Two steel box tubes meet in a mitred right angle and carry the handles of a manipulator: one runs level, the other hangs down from its end. Both are 60 mm deep in the plane of the angle and 80 mm across it. A push of 400 N on the handles, up to 1,042 mm below the level tube's centre line, tries to open or close the corner. This part stiffens it, one on each flank of the tubes. Hoses and valves need the space inside the angle beyond 300 mm from the mitre's centre along either tube. That makes 80 a year.

The corner sees 400 × 1.042 = 417 N m. A strip across it at 45° takes this as plain push or pull, so flat S355, laser cut and welded on, will do.

Its centre line crosses the tubes' centre lines 225 mm from the mitre, 159 mm from the corner measured square to the strip. If the pair took the whole moment, each would carry 417 / 0.159 / 2 = 1.3 kN. At 32 × 6 mm that is 7 N/mm², and the 233 mm between the tubes would buckle only at about 22 kN.

The ends are cut parallel to the tubes and lie on their flanks, 40 mm in from the inner edge, which leaves room for fillets all round. Corners are rounded to 2 mm, which leaves the longest point 255 mm from the mitre.

CAD program (FreeCAD, mm):

```python
"""Corner brace. Lies at 45 degrees on the sides of crossbar and post; its origin is the middle of their mitre."""

from math import cos, radians
import FreeCAD as App
import Part
from FreeCAD import Vector

BRACE_REACH, BRACE_W, BRACE_T = 225, 32, 6

outer, inner, lap = -BRACE_REACH - BRACE_W * cos(radians(45)), -BRACE_REACH + BRACE_W * cos(radians(45)), 10
corners = [
    Vector(outer - lap, lap, 0),
    Vector(lap, outer - lap, 0),
    Vector(lap, inner - lap, 0),
    Vector(inner - lap, lap, 0),
]
brace = Part.Face(Part.makePolygon(corners + corners[:1])).extrude(Vector(0, 0, BRACE_T))
upright_edges = [e for e in brace.Edges if abs(e.CenterOfMass.z - BRACE_T / 2) < 0.001]
brace = brace.makeFillet(2, upright_edges)

result = brace
Part.show(result)
```
